A small fisheye camera looks out through the front of a truck's hood. Please design what holds it there.

The hood is painted ABS sheet, nominally 4 mm thick and flat at this place, with a 25 mm round hole. The camera is a cylinder, 20 mm across and 20 long, with a flat shoulder in front; from the shoulder a 12 mm lens stands out by 3.5. The lens must end up proud of everything around it, or the picture's edge is lost. Behind the hood 40 mm are free, and in front nothing should stand out more than 5.

The camera weighs 16 g and must be replaceable without a new hood. The edge of the hole is trimmed by hand tools and should not be seen. We build 300 trucks a year, with one such camera in each hood.

The part is a flanged sleeve. Its barrel is 24.8 outside, for the 25 mm hole, and 20.2 inside, for the camera. It reaches 18 mm back from the hood's face, so it guides the camera over most of its length and keeps it square.

In front, a lip with a 12.4 opening stops the camera's shoulder 1 mm behind the hood's face. The flange is 1.5 thick, so the lens stands 1 mm proud of it. The flange is 36 across: it hides the trimmed edge and gives 5.5 mm all round for glue. Its rim slopes, so a cloth does not catch.

The camera is bedded in silicone from behind, and can be cut out again.

So small a ring costs little to print, and at 300 a year a mould would not pay. Sintered PA12 needs no tool, its 2.3 mm wall is sturdy for 16 g, and it takes the hood's paint.

The part in CadQuery (millimetres):

```python
"""Eye bezel."""

import cadquery as cq

EYE_D = 20

# corners (radius, z), revolved about z
profile = [
    (6.2, 1.5),
    (17, 1.5),
    (18, 0),
    (12.4, 0),
    (12.4, -18),
    (EYE_D / 2 + 0.1, -18),
    (EYE_D / 2 + 0.1, -1),
    (6.2, -1),
]

result = cq.Workplane("XZ").polyline(profile).close().revolve(360, (0, 0, 0), (0, 1, 0))
```
